- Mechanical end stop of a robot's elbow: it belongs to the upper arm and strikes a crushable cup on the forearm, in either direction.
- Datum: the elbow's upright axis; z up from the joint face.
- Upper arm's housing: round steel, 203 mm across, underside at z 36, straight wall above.
- Cup: 22 mm across, its axis tangential, 110 mm from the elbow's axis at z 17. It folds at 16.5 kN.
- The forearm's hub turns below, with its top at z -2; keep at least 5 mm off.
- It must survive a strike undamaged, since only the cup is replaced.
- Quantity: 120 a year.

The cup limits the force to 16.5 kN, so the lug has to take that without yielding, from either side. It is a profile laser-cut from S355, 25.4 mm thick, and welded to the housing.

The striking part spans 97 to 122 mm from the axis and z 5 to 36, which covers the whole 22 mm cup. Its lower edge passes the hub by 7 mm. A small step tucks under the housing's rim and locates the lug for welding.

Above z 36 a tail runs 39 mm up the housing's wall to give the weld its length, and tapers toward the top.

The plate's weakest section is at the rim, 20.5 mm broad. The force acts 19 mm below it: 16,500 x 19 / (20.5 x 25.4² / 6) = 142 MPa, less than half of the yield strength.

The part in CadQuery (millimetres):

```python
"""Elbow stop lug, drawn lying flat: x runs outward from the elbow's axis, y is the height above the joint face (the brief's z), and z is the plate's thickness, from one face."""

import cadquery as cq

T25 = 25.4

lug = [(97, 5), (122, 5), (122, 36), (108, 75), (101.5, 75), (101.5, 36), (97, 36)]  # its corners, as (radius, z)

result = cq.Workplane("XY").polyline(lug).close().extrude(T25)
```
